- Base of a robot gripper: six finger modules slide along it by hand and are clamped where wanted. Datum: plate centre, X along the travel.
- Modules: two in each of three rows, at Y -62, 0 and +62, facing each other. Their centres travel from 15.2 to 78 mm either side of X 0.
- Each module has a neck 23.7 mm wide, 18 mm long and 4.5 mm high that passes into the plate from above. A key 23.85 mm wide, 12 mm long and 2 mm high enters the same slot from below, in a groove of the neck, and keeps a slackened module square. Pads 18 × 29 mm grip above and below with 2.7 kN, and the neck must not bottom.
- Above: four posts at X ±13.5, Y ±23.4, with pilots 6.2 mm across and 1.5 mm long. M4 countersunk screws come from below and must lie flush.
- Goods load: 3 N per module.
- Limits: 220 × 220 mm, 300 g.
- 200 a year, in a damp food hall.

The neck is 4.5 mm high and must not bottom, so the plate is 5 mm thick and the pads grip it first. The weight limit rules out steel: this outline is about 259 g in 6061-T6 and would be 758 g in stainless.

Six slots, 24 mm wide, take the necks with 0.3 mm of play and guide the keys with 0.15 mm. They run from 6.2 to 90.7 mm off the centre, and their ends are the stops. The pads overlap each slot edge by 2.5 mm. A 12.4 mm web joins the two sides between facing slots.

Material goes where no module needs it: the rows taper by 4.7° a side, and notches split them into lobes from about 60 mm outward. About 8 mm remains beyond each slot's end. Overall it measures 197 × 184 mm.

Each post gets a 6.5 × 1.8 mm seat above and a countersink below. Slots, seats and chamfers are milled from both sides of 5 mm stock. At this volume no tool would pay.

CAD program (build123d, mm):

```python
"""Plate."""

import math
from build123d import *

EDGE = 0.3  # usual edge break and lead-in
CLEAR = {2: 2.4, 3: 3.4, 4: 4.5, 5: 5.5, 6: 6.6}  # clearance holes by thread
PLATE_T = 5
PLATE_CHAMFER = 1
ROW_PITCH = 62
ROWS = (-ROW_PITCH, 0, ROW_PITCH)
ROW_HALF = 30  # half a row's width at the middle of the plate
ROW_TAPER = 4.7  # degrees by which a row's edges close in
END_ANGLE = 20  # of the blunt points of lobes, notches and slots
LOBE_TIP = 99
LOBE_R = 8
NOTCH_X = 59.5
NOTCH_R = 2.5
SLOT_W = 24
SLOT_START = 6.2
SLOT_TIP = 90.7
SLOT_R = 1
CENTRE_HOLE = 5.5
CENTRE_SINK = 7.5
POST_PCD = 54
POST_ANGLES = (60, 120, 240, 300)
POST_PILOT_D = 6.5  # bore of the seat that takes a post's 6.2 mm pilot
POST_SEAT_DEPTH = 1.8  # of the pilots' holes
POST_THREAD = 4
SINK_RATIO = 2.24  # head of an ISO 10642 screw over its thread
POST_SPOTS = [(POST_PCD / 2 * math.cos(math.radians(a)), POST_PCD / 2 * math.sin(math.radians(a))) for a in POST_ANGLES]


def tan(degrees):
    return math.tan(math.radians(degrees))


def rounded_outline(corners):
    """A face through (x, y, radius) corners."""
    with BuildSketch() as sketch:
        Polygon(*[c[:2] for c in corners], align=None)
        for x, y, radius in corners:
            if radius:
                fillet(sketch.vertices().sort_by_distance((x, y, 0))[0], radius)
    return sketch.sketch


def plate_corners():
    """The plate's outline, counter-clockwise."""
    shoulder_y = (ROW_HALF - LOBE_TIP * tan(ROW_TAPER)) / (1 - tan(ROW_TAPER) * tan(END_ANGLE))
    shoulder_x = LOBE_TIP - shoulder_y * tan(END_ANGLE)
    notch_half = (ROW_PITCH / 2 - ROW_HALF + NOTCH_X * tan(ROW_TAPER)) / (1 - tan(ROW_TAPER) * tan(END_ANGLE))
    notch_x = NOTCH_X + notch_half * tan(END_ANGLE)
    side = [(0, ROWS[0] - ROW_HALF, 0)]
    for row in ROWS:
        side += [(shoulder_x, row - shoulder_y, LOBE_R), (LOBE_TIP, row, LOBE_R), (shoulder_x, row + shoulder_y, LOBE_R)]
        if row != ROWS[-1]:
            y = row + ROW_PITCH / 2
            side += [(notch_x, y - notch_half, NOTCH_R), (NOTCH_X, y, NOTCH_R), (notch_x, y + notch_half, NOTCH_R)]
    return side + [(-x, -y, r) for x, y, r in side]


def slot_corners():
    """The middle slot on +x, counter-clockwise."""
    half = SLOT_W / 2
    end = SLOT_TIP - half * tan(END_ANGLE)
    return [(x, y, SLOT_R) for x, y in ((SLOT_START, -half), (end, -half), (SLOT_TIP, 0), (end, half), (SLOT_START, half))]


with BuildPart() as plate:
    extrude(rounded_outline(plate_corners()), amount=PLATE_T)
    chamfer(plate.faces().filter_by(Plane.XY).edges(), PLATE_CHAMFER)
    with BuildSketch():
        with Locations(*[Location((0, row), turn) for row in ROWS for turn in (0, 180)]):
            add(rounded_outline(slot_corners()))
    extrude(amount=PLATE_T, mode=Mode.SUBTRACT)
    chamfer([e for face in plate.faces().filter_by(Plane.XY) for wire in face.inner_wires() for e in wire.edges()], EDGE)
    with Locations((0, 0, PLATE_T)):
        CounterSinkHole(CENTRE_HOLE / 2, CENTRE_SINK / 2, counter_sink_angle=90)
    with Locations(*[(x, y, PLATE_T) for x, y in POST_SPOTS]):
        CounterBoreHole(CLEAR[POST_THREAD] / 2, POST_PILOT_D / 2, POST_SEAT_DEPTH)
    with Locations(*[Location((x, y, 0), (180, 0, 0)) for x, y in POST_SPOTS]):
        CounterSinkHole(CLEAR[POST_THREAD] / 2, SINK_RATIO * POST_THREAD / 2, counter_sink_angle=90)

result = plate.part
```
